Where the overhead arm of a mannequin's stand meets its column, a round housing joins the arm to the sliding mast and hides the column's top. Heights are from its lower edge, radii from the mast's axis.

The arm is an aluminium oval section, 80 mm wide and 120 high, that butts against one side from 176 to 296 mm. Inside sits the mast's hub. It is put in from above, 123.8 mm in diameter from 171 to 187 mm and 120 mm below that, with an M8 thread at 176 mm on the side away from the arm. A lid with a 123.8 mm spigot, 6 mm deep, closes the top at 296 mm.

Below, 2 mm away when the arm is down, the column's cover is 127 mm across and widens upward. Inside, the column needs 71 mm of room up to 157 mm.

A body hangs on the arm: 350 N, 360 mm out, plus 7 kg of arm. 100 a year, visible from all sides.

The hub sets the inside and the column's cover the outside. From the top down to 171 mm the bore is 124 mm, so that hub and lid drop in. Below that it is 122 mm. The ledge between them meets the hub's shoulder and lifts the mast when the arm is pushed up. When a body hangs, the M8 screw through the 9 mm side hole carries 420 N in shear, about 13 MPa on its core.

The arm's 126 N m is held between hub and lid, some 115 mm apart, so each takes about 1.1 kN sideways.

Outside, the head starts at 129 mm, close to the cover's 127, and widens to 140 mm at a height of 168. From there it stays straight, so the arm's end is cut to one plain radius. The wall is 8 mm behind the weld and thins to 3.5 mm at the lower edge.

Being round throughout, it is turned and bored from 6061 tube, which welds to the aluminium arm. As the weld shrinks, it can pull the bore out of round by more than the 0.1 mm that hub and lid have all round. So the 124 mm bore is first left 1 mm small, and finished after welding. Head and arm are painted afterwards, with the bore masked.

The part in CadQuery (millimetres):

```python
"""Column head."""

import math

import cadquery as cq

HEAD_Z = 1398
HEAD_TOP = 1694
HEAD_LOW_D = 129
HEAD_D = 140
HEAD_BORE = 122
HEAD_SCREW_Z = 1574
HEAD_SEAT_D, HEAD_SEAT_L = 124, 125
CLEAR = {2.5: 2.9, 3: 3.4, 4: 4.5, 5: 5.5, 6: 6.6, 8: 9, 12: 13}
LEAD_IN = 0.5

top, r = HEAD_TOP - HEAD_Z, HEAD_D / 2
screw_z = HEAD_SCREW_Z - HEAD_Z
cone_top = screw_z - 8
lean = math.atan2(r - HEAD_LOW_D / 2, cone_top)

# The half section, with the lead-ins at the foot and in the mouth of the seat
head = (
    cq.Workplane("XZ")
    .polyline([
        (HEAD_BORE / 2, 0),
        (HEAD_LOW_D / 2 - LEAD_IN, 0),
        (HEAD_LOW_D / 2 + LEAD_IN * math.sin(lean), LEAD_IN * math.cos(lean)),
        (r, cone_top),
        (r, top),
        (HEAD_SEAT_D / 2 + LEAD_IN, top),
        (HEAD_SEAT_D / 2, top - LEAD_IN),
        (HEAD_SEAT_D / 2, top - HEAD_SEAT_L),
        (HEAD_BORE / 2, top - HEAD_SEAT_L),
    ])
    .close()
    .revolve(360, (0, 0), (0, 1))
)

# The screw hole, through one wall only
screw_hole = (
    cq.Workplane("YZ", origin=(r, 0, screw_z))
    .circle(CLEAR[8] / 2)
    .extrude(-(r - HEAD_BORE / 2 + 1))
)

result = head.cut(screw_hole)
```
